This wheel takes the second reduction in a servo, about 4.5 : 1, and turns round a fixed post. Heights are above the gear deck, in mm.
- Post on the wheel's axis: 6.4 across, top at 5.2, with a 0.2 shim on it. A 1.5 pin stands in the post.
- Driving pinion: 11 teeth, module 0.3, 20 degrees, shift +0.4, 9 away, free teeth from 1.2 to 3.1.
- Output pinion, on the same pin and fixed to this wheel: 10 teeth, module 0.4, shift +0.4. Its lower end, from 5.4 to 7.6, has tips ground to 4.4; above that they are 5.04.
- Other gears: one below, up to 1.2; one above, from 7.9. Over 3.3, stay within 5.8 of the axis.
- Stall torque 0.11 N m at the driving pinion; 634 rpm.
- Greased, enclosed. 1,500 a year.

The teeth must sit low, at the driving pinion, while the output pinion starts above the post. I join the two levels with a drum that drops over the post. Its bore is 6.8 mm, 0.2 clear all round, and 3.9 deep, so its floor rests on the shim. The wall is 0.9 mm. The 2.2 mm floor is broached with ten notches for the output pinion, tight on its tips and free on its flanks. The drum's top stays 0.3 mm under the next gear.

For 9 mm centres the wheel has 49 teeth at module 0.3, shifted by -0.4, and a face of 1.6 mm. At stall 0.11 / 0.00165 = 67 N acts there, about 1,850 MPa of contact stress, which soft steel won't stand. So it is 16MnCr5, turned, broached, hobbed and case-hardened.

CAD program (CadQuery, mm):

```python
"""Second wheel. Origin: on the axis, at the lower face, 1.5 above the gear deck."""

import cadquery as cq
from math import acos, atan2, cos, pi, radians, sin, tan


class Gear:
    def __init__(self, teeth, module, shift, topping=0):
        self.teeth = teeth
        self.module = module
        self.shift = shift
        self.topping = topping


STEEL_PRESS = 0.015
SMALL_LEAD_IN = 0.2
EDGE = 0.1  # broken edge
PRESSURE_ANGLE, SHIFT, TOPPING, BACKLASH = 20, 0.4, 0.1, 0.01
SECOND_WHEEL = Gear(49, 0.3, -SHIFT)
SECOND_PINION = Gear(10, 0.4, SHIFT, TOPPING)
EYE_LEAD_IN = 0.1
EYE_PLAY = 0.04
SECOND_WHEEL_B = 1.6
DRUM_D, DRUM_BORE, DRUM_H, DRUM_DEPTH = 8.6, 6.8, 6.1, 3.9


def pitch_d(gear):
    return gear.module * gear.teeth


def tip_d(gear):
    return pitch_d(gear) + 2 * gear.module * (1 + gear.shift - gear.topping)


def root_d(gear):
    return pitch_d(gear) + 2 * gear.module * (gear.shift - 1.25)


def stub_d(pinion):
    """Where a pinion enters its wheel, its teeth are ground down to this, which leaves a shoulder."""
    return pitch_d(pinion) + pinion.module


def eye_d(pinion):
    """The wheel's bore, from which the notches for the pinion's teeth are broached."""
    return pitch_d(pinion) - 0.5 * pinion.module


def flank(gear, d, thinner):
    """The point of an involute flank at diameter d, for the tooth that lies on +x."""
    angle = radians(PRESSURE_ANGLE)
    roll = acos(min(1, pitch_d(gear) * cos(angle) / d))
    thickness = gear.module * (pi / 2 + 2 * gear.shift * tan(angle)) - thinner
    half = thickness / pitch_d(gear) + tan(angle) - angle - tan(roll) + roll
    return d / 2 * cos(half), d / 2 * sin(half)


def toothed(gear, inner, outer, thinner=BACKLASH, flare=0.0):
    """A disc of diameter inner with the gear's teeth on it, out to diameter outer; flare: how far the root fillets spread."""
    foot = max(inner + 3 * flare, pitch_d(gear) * cos(radians(PRESSURE_ANGLE)))
    low, middle, high = (cq.Vector(*flank(gear, d, thinner)) for d in (foot, (foot + outer) / 2, outer))
    heel_angle = atan2(low.y, low.x) + 2 * flare / inner

    def at_root(angle):
        return cq.Vector(inner / 2 * cos(angle), inner / 2 * sin(angle))

    heel = at_root(heel_angle)
    side = [cq.Edge.makeThreePointArc(low, middle, high)]
    if flare:
        side.append(cq.Edge.makeTangentArc(low, low * -1, heel))
    elif foot > inner:
        side.append(cq.Edge.makeLine(low, heel))
    tip = cq.Edge.makeThreePointArc(high, cq.Vector(outer / 2, 0), cq.Vector(high.x, -high.y))
    pitch = 2 * pi / gear.teeth
    root = cq.Edge.makeThreePointArc(heel, at_root(pitch / 2), at_root(pitch - heel_angle))
    tooth = side + [edge.mirror("XZ") for edge in side] + [tip, root]
    outline = cq.Wire.assembleEdges(
        [
            edge.rotate(cq.Vector(0, 0, 0), cq.Vector(0, 0, 1), 360 * i / gear.teeth)
            for i in range(gear.teeth)
            for edge in tooth
        ]
    )
    return cq.Workplane("XY").newObject([outline]).toPending()


def eye(pinion):
    """Tight on the stub's ground tips, which centre the wheel; free on the flanks, where retaining compound fills the play."""
    return toothed(pinion, eye_d(pinion), stub_d(pinion) - STEEL_PRESS, BACKLASH - EYE_PLAY)


gear = SECOND_WHEEL
width = SECOND_WHEEL_B
its_pinion = SECOND_PINION

teeth = toothed(gear, root_d(gear), tip_d(gear) + 0.01, flare=0.25 * gear.module).extrude(width)
notches = eye(its_pinion).extrude(DRUM_H)
drum = cq.Workplane("XY").circle(DRUM_D / 2).extrude(DRUM_H).faces(">Z").edges().chamfer(SMALL_LEAD_IN)
bore = cq.Workplane("XY").circle(DRUM_BORE / 2).extrude(DRUM_DEPTH)

result = (
    cq.Workplane("XY")
    .circle(tip_d(gear) / 2)
    .extrude(width)
    .edges("%CIRCLE")
    .chamfer(EDGE)
    .intersect(teeth)
    .union(drum)
    .cut(bore)
    # leads the stub in, and clears the radius under its shoulder
    .copyWorkplane(cq.Workplane("XY", origin=(0, 0, DRUM_H)))
    .cskHole(eye_d(its_pinion) - 2 * EDGE, stub_d(its_pinion) + 2 * EYE_LEAD_IN, 90)
    .cut(notches)
)
```
